The camera head of an outdoor robot turns on an upright spindle, and this part joins the spindle to the nylon fork above. From the spindle's axis: the spindle's flange is 60 mm across, with four M4 threads on a 42 mm circle; the fork's four long M4 screws come down at ±30 mm sideways and ±43 mm fore and aft; a motor bracket on top needs two M3 threads at 30 mm sideways and ±25.5 mm. A cable comes up the middle in a bush of 9 mm outside diameter. The tilt motor hangs above, and may come within 0.5 mm of the part's top. The part turns in a round well, 125 mm across, with 3.5 mm free beneath it, at a fixed sensor 45 mm from the axis. A hand may push the head sideways with 200 N, up to 180 mm above the part. 60 a year.

A flat disc does the whole job. It is 120 mm across, which leaves 2.5 mm all round in the well, and is laser-cut from 4 mm 5052 aluminium, then tumbled and anodised.

The tilt motor rules out screw heads on top, so the four spindle screws are countersunk, and 4 mm is thick enough for their heads. The same thickness would give the fork's M4 screws only one diameter of thread in soft aluminium. I press self-clinching steel nuts in from below instead, four M4 and two M3. They stand at most 2 mm down, within the 3.5 mm there, and the screws pull them into the plate.

A 200 N push gives at most 200 × 180 = 36 N m. Over the 60 mm between the fork's screws that is 600 N, or 300 N for each of two screws, which is little for M4. The middle has a 9 mm hole for the cable's bush.

The model, in build123d:

```python
"""Fork plate. The fork's floor, on the pan spindle"""

import math
from build123d import *

X, Y, Z = Vector(1, 0, 0), Vector(0, 1, 0), Vector(0, 0, 1)
CUT = Mode.SUBTRACT
SIDES = (1, -1)
CLEAR = {2: 2.4, 3: 3.4, 4: 4.5, 5: 5.5, 6: 6.6, 8: 9, 10: 11}  # ISO 273 clearance holes
CLINCH = {3: (4.2, 6.3, 1.5), 4: (5.4, 7.9, 2), 5: (6.4, 8.7, 2), 6: (8.7, 11, 4)}  # self-clinching nuts: hole, body, height
SPINDLE_CIRCLE = 42
FORK_PLATE_D, FORK_PLATE_T, FORK_SCREWS = 120, 4, [(s * 30, t * 43) for s in SIDES for t in SIDES]
BRACKET_SCREWS = [(30, s * 25.5) for s in SIDES]
CABLE_BUSH = (7, 9, 12)  # bore, outside and flange


def at(point, z=Z, x=None):
    """A place whose z axis points the given way."""
    z = Vector(z).normalized()
    return Location(Plane(Vector(point), x_dir=Vector(x) if x is not None else (X if abs(z.X) < 0.99 else Y) - z * z.dot(X if abs(z.X) < 0.99 else Y), z_dir=z))


def circle_of(diameter, count, start=45):
    return [(diameter / 2 * math.cos(a), diameter / 2 * math.sin(a)) for a in (math.radians(start + k * 360 / count) for k in range(count))]


def level(points, z):
    return [(x, y, z) for x, y in points]


def boss(diameter, points, way, length, mode=Mode.ADD):
    """Round bosses that start at the points and run the given way."""
    with Locations(*[at(p, way) for p in points]):
        Cylinder(diameter / 2, length, align=(Align.CENTER, Align.CENTER, Align.MIN), mode=mode)


def drill(diameter, points, way, depth):
    boss(diameter, points, way, depth, CUT)


def countersink(size, points, way, depth):
    """Holes for ISO 10642 screws."""
    with Locations(*[at(p, -Vector(way)) for p in points]):
        CounterSinkHole(CLEAR[size] / 2, 1.12 * size + 0.1, depth, 90)


with BuildPart() as part:
    boss(FORK_PLATE_D, [(0, 0, 0)], Z, FORK_PLATE_T)
    drill(CABLE_BUSH[1], [(0, 0, 0)], Z, FORK_PLATE_T)
    countersink(4, level(circle_of(SPINDLE_CIRCLE, 4), FORK_PLATE_T), -Z, FORK_PLATE_T)
    drill(CLINCH[4][0], level(FORK_SCREWS, 0), Z, FORK_PLATE_T)
    drill(CLINCH[3][0], level(BRACKET_SCREWS, 0), Z, FORK_PLATE_T)

result = part.part
```
